- Braces a floor foot against the side of a steel frame beam; each foot has two, one on either side of its anchor.
- Datum: the corner where the beam's outer face meets the foot's top. The beam rises 150 mm from there, but its lower edge is rounded to 10 mm and carries a weld.
- The foot is a steel plate 12 mm thick and 140 mm wide that stands out 108 mm.
- An M16 anchor sits on the foot's centreline, 68 mm out, and pulls down with 3.6 kN at worst. Keep 40 mm free round it for a socket.
- The braces stand 58 mm either side of the anchor.
- Workshop floor, indoors.
- Quantity: 1,200 a year.

Each brace takes half the anchor's pull, 1.8 kN at 68 mm, or 122 N m. A flat triangle does this without any folds, so it is laser cut from 10 mm S235 plate.

It is 82 mm high and 98 mm long, which leaves 10 mm of foot beyond its toe for the weld to run round. The inner corner is cut off by 11 mm to clear the beam's rounded edge and the weld along it. That leaves 71 mm of height on the beam. The section modulus there is 10 × 71² / 6 = 8,400 mm³, and the stress 15 MPa.

Both tips end in a 4 mm flat, because a sharp point would burn away under the arc. At 10 mm thick, the inner faces stay 53 mm from the anchor's centre, so a socket fits.

The part in build123d (millimetres):

```python
"""Frame gusset."""

import math
from build123d import *

X = Vector(1, 0, 0)
Y = Vector(0, 1, 0)
ADD = Mode.ADD


def near(y, x=0, z=0):
    return Plane((x, y, z), X, -Y)


GUSSET_T = 10
FRAME_GUSSET = [(0, 11), (11, 0), (98, 0), (98, 4), (4, 82), (0, 82)]


def tangents(circles, inset=0):
    """The straight runs of an outline, from each circle to the next."""
    rounds = [(Vector(c[0], c[1]), (c[2] if len(c) > 2 else 0) - inset) for c in circles]
    runs = []
    for (a, ra), (b, rb) in zip(rounds, rounds[1:] + rounds[:1]):
        angle = math.atan2(b.Y - a.Y, b.X - a.X) - math.acos((ra - rb) / (b - a).length)
        out = Vector(math.cos(angle), math.sin(angle))
        runs.append((a + out * ra, b + out * rb))
    return runs


def outline(circles, inset=0):
    """A sketch of arcs and their tangents."""
    runs, edges = tangents(circles, inset), []
    for (a, b), (c, _) in zip(runs, runs[1:] + runs[:1]):
        edges.append(Edge.make_line(a, b))
        if (c - b).length > 1e-6:
            edges.append(Edge.make_tangent_arc(b, b - a, c))
    return Face(Wire(edges))


def slab(face, circles, height, mode=ADD, inset=0, edge=0, taper=0):
    """Extrudes an outline from a face; edge rounds its far rim."""
    sketch, way = face * outline(circles, inset), face.z_dir * height
    if taper:
        end = face.offset(height) * outline(circles, inset + abs(height) * math.tan(math.radians(taper)))
        solid = Solid.make_loft([sketch.outer_wire(), end.outer_wire()], ruled=True)
    else:
        solid = Solid.extrude(sketch, way)
    if edge:
        solid = solid.fillet(edge, solid.faces().sort_by(Axis(face.origin, way))[-1].edges())
    return add(solid, mode=mode)


with BuildPart() as gusset:
    slab(near(GUSSET_T / 2), FRAME_GUSSET, GUSSET_T)

result = gusset.part
```
